On top of a robot's handle, a square outline has to glow to show the machine's state. It lies in a groove 1 mm deep in a flat panel 2 mm thick. Measured from the panel's centre and upper face, the groove is 56.2 mm square outside with corners of radius 16.1 mm, and 50.2 mm square inside with corners of 13.1 mm. Two slots of 8.3 x 2.1 mm go through the panel in the groove's floor, at 26.6 mm either side of the centre, with their long sides along the groove. Lamps sit under both slots, on a board whose face is 7.5 mm below the panel's. Hands and spray touch the outline. We need 20,000 a year.

Light has to get from two places under the panel to the whole outline, so this is a clear part with two legs: tinted polycarbonate, injection moulded and gated on a leg, where the mark is hidden.

The band is 2.8 mm wide, with 0.1 mm of play on each side in the groove. At 1.2 mm thick it stands 0.2 mm proud of the panel. Each leg is 2.4 x 1.8 mm, centred over its lamp. It clears the long sides of its slot by 0.15 mm each, and ends 6 mm below the panel's face. That leaves 1.5 mm above the board for the lamps.

Nothing in its shape holds the band in the groove or keeps spray out of the slots. It is glued in, with an unbroken ring of adhesive on the groove's floor round each slot, and a dot at each corner and in the middle of the other two sides. A bead along the whole band would draw off its light: against adhesive, light stays in only from 71° (sin 71° = 1.5 / 1.585), and at the corners much of it strikes the band's side at less. The adhesive must be free of solvent, which would craze the polycarbonate.

With the legs on opposite sides, light has to travel at most a quarter of the outline, about 47 mm, from either leg.

Solid legs that fill their slots would light up the outline only over themselves, for about 10 mm each. Light that enters a leg's flat end runs within 39° of upright in polycarbonate (sin 39° = 1 / 1.585), and the band's top throws back only what strikes it at more than that, so nearly all of it would go straight out. So each leg forks into two arms 1.2 mm thick that curve into the band, one each way, with an inside radius of 2.1 mm; light that runs along such an arm stays in it from 1.2 / (1.585 - 1) = 2.05 mm. The two arms take up 6.6 mm of the slot's 8.3 mm.

Down to where the arms part, the hollow between them would be 2.1 + 1.2 = 3.3 mm deep from the outline's top, but its last millimetre would need a knife edge in the mould. It stops at 2.3 mm, where the arms are still 0.3 mm apart. That is below the panel, so with open sides it would lead spray to the lamps. Across the band it is only 1 mm wide, which leaves a wall of (1.8 - 1) / 2 = 0.4 mm on each side. Light in these walls and under the hollow's floor goes straight up, so that the outline glows there too, and the arms still get (1 / 1.8) x (2.1 / 2.4) = 0.49, about half, of the leg's light. Clear film is stuck over the hollow, as water in it would let light out at the bends. The band's underside is matt, to let the light out along the way; the legs and their arms are polished, to keep it in.

The model, in CadQuery:

```python
"""Light guide. Z = 0 is the groove's floor, 1 mm below the panel's upper face, and the legs point down. PANEL_Z and GUIDE_LEG_Z are heights in the whole robot.
The band's underside is matt, all else polished."""

import math

import cadquery as cq

DRAFT = 1
PANEL_Z = 78
GUIDE, GUIDE_R, GUIDE_W, GUIDE_T = 28, 16, 2.8, 1.2
GUIDE_LEG_T, GUIDE_LEG_Z = 1.8, 72
GUIDE_BEND, HOLLOW_W, HOLLOW_D = 2.1, 1, 2.3  # inside radius of a leg's two arms, which are as thick as the band, and the hollow between them
BEND_X, BEND_Z = GUIDE_BEND + GUIDE_T, 0.02 - GUIDE_BEND  # centres of the bends, a trace high so that they run cleanly into the band


def square(half, r, height):
    return cq.Workplane("XY").rect(2 * half, 2 * half).extrude(height).edges("|Z").fillet(r)


GUIDE_LEGS = [(side * (GUIDE - GUIDE_W / 2), 0) for side in (-1, 1)]  # on the YX plane, which faces down


def leg_prisms(thickness, z, depth):
    """A block at each leg, from z downwards, narrowing by the draft."""
    return (
        cq.Workplane("YX", origin=(0, 0, z))
        .pushPoints(GUIDE_LEGS)
        .rect(thickness, 2 * BEND_X)
        .extrude(depth, taper=DRAFT)
    )


def between_bends(r, sweep, *feet):
    """Seen along Y: all between two arcs of this radius round the bends' centres, closed below through the feet."""

    def on_bend(side, turn):
        a = math.radians(turn)
        return side * (BEND_X - r * math.sin(a)), BEND_Z + r * math.cos(a)

    profile = (
        cq.Workplane("XZ")
        .moveTo(*on_bend(1, 0))
        .threePointArc(on_bend(1, sweep / 2), on_bend(1, sweep))
    )
    for point in feet:
        profile = profile.lineTo(*point)
    return (
        profile.lineTo(*on_bend(-1, sweep))
        .threePointArc(on_bend(-1, sweep / 2), on_bend(-1, 0))
        .lineTo(-BEND_X, 2)
        .lineTo(BEND_X, 2)
        .close()
        .extrude(GUIDE, both=True)
    )


foot = GUIDE_LEG_Z - PANEL_Z + 1

band = square(GUIDE, GUIDE_R, GUIDE_T).cut(square(GUIDE - GUIDE_W, GUIDE_R - GUIDE_W, GUIDE_T))

# legs, each forking into two arms
legs = leg_prisms(GUIDE_LEG_T, 0, -foot).intersect(
    between_bends(GUIDE_BEND, 90, (GUIDE_T - 0.07, foot - 1), (0.07 - GUIDE_T, foot - 1))
)

# hollow between the arms, with a blunt floor and closed sides
hollows = leg_prisms(HOLLOW_W, GUIDE_T, HOLLOW_D).intersect(
    between_bends(GUIDE_BEND + GUIDE_T, 75, (0, BEND_Z))
)

result = band.union(legs).cut(hollows)
```
